Design the small gear of a slipping drive, ten a year, running dry in a sun tracker. It meshes at 48 mm centres with an aluminium wheel of 80 teeth, module 0.8, 20°, and turns twice as fast. With the clutch hub's friction face as datum, the wheel's teeth reach from 2.8 mm above it to 6.2 mm below. The gear turns on a stainless journal of 11.96 mm that extends 3.7 mm below the face. It is gripped between two linings, each 24 × 12.2 × 0.8 mm, by 250 N, and slips at 1.5 N·m. The hub's 24 mm rim lies above the upper lining; a 24 mm pressure plate 1 mm thick, a 20 mm spring and a nut 16.2 mm over its corners lie below the lower one. The whole drive must stay within 10 mm below the datum.

Twice the speed of 80 teeth means 40, with a 32 mm pitch circle. That size is also what lets the clutch sit inside the gear: the tooth roots lie on 30 mm, so 24.5 mm recesses leave a 2.75 mm rim and still clear the 24 mm clutch parts.

A 2.5 mm web in the middle is the friction disc. Each recess is 3.5 mm deep, which makes the gear 9.5 mm wide. It shares 8.9 mm with the wheel. At slip the tooth force is 1.5 N·m/16 mm = 94 N, about 35 MPa at the root.

Brass C360 turns and hobs cleanly and can slide on the stainless journal without seizing. The 12 mm bore gives 0.04 mm of play there. Bore, rim and one recess are turned together, then the teeth are hobbed on the bore, each thinned by 0.04 mm for backlash.

The model, in CadQuery:

```python
"""Pinion. Its upper end lies on z = 0, 2.7 mm above the clutch hub's friction face; the gear extends downward."""

import math
import cadquery as cq

FINE_EDGE = 0.3
MODULE = 0.8
PINION_TEETH = 40
BACKLASH = 0.04
PINION_FACE = 9.5
PINION_BORE, PINION_WEB, PINION_RECESS_D = 12, 2.5, 24.5
PINION_RECESS_H = (PINION_FACE - PINION_WEB) / 2


def polar(radius, angle):
    return radius * math.cos(math.radians(angle)), radius * math.sin(math.radians(angle))


def gear_outline(teeth):
    """Involute spur teeth, 20 degrees, with a tooth on +x."""
    pitch = MODULE * teeth / 2
    base, root, tip = pitch * math.cos(math.radians(20)), pitch - 1.25 * MODULE, pitch + MODULE
    involute = lambda r: math.sqrt(max(r / base, 1) ** 2 - 1) - math.acos(min(base / r, 1))
    half = lambda r: math.degrees((math.pi * MODULE / 2 - BACKLASH) / (2 * pitch) + involute(pitch) - involute(r))
    outline = cq.Workplane("XY").moveTo(*polar(root, -half(root)))
    for k in range(teeth):
        a, step = k * 360 / teeth, 360 / teeth
        outline = (
            outline.threePointArc(polar(pitch, a - half(pitch)), polar(tip, a - half(tip)))
            .lineTo(*polar(tip, a + half(tip)))
            .threePointArc(polar(pitch, a + half(pitch)), polar(root, a + half(root)))
        )
        if k < teeth - 1:
            outline = outline.lineTo(*polar(root, a + step - half(root)))
    return outline.close()


pinion = (
    gear_outline(PINION_TEETH)
    .extrude(-PINION_FACE)
    .faces(">Z")
    .workplane(origin=(0, 0, 0))
    .circle(PINION_RECESS_D / 2)
    .cutBlind(-PINION_RECESS_H)
    .faces("<Z")
    .workplane(origin=(0, 0, -PINION_FACE))
    .circle(PINION_RECESS_D / 2)
    .cutBlind(-PINION_RECESS_H)
    .circle(PINION_BORE / 2)
    .cutThruAll()
    .edges("%CIRCLE")
    .filter(lambda e: abs(e.radius() - PINION_BORE / 2) < 0.01)
    .chamfer(FINE_EDGE)
)

result = pinion
```
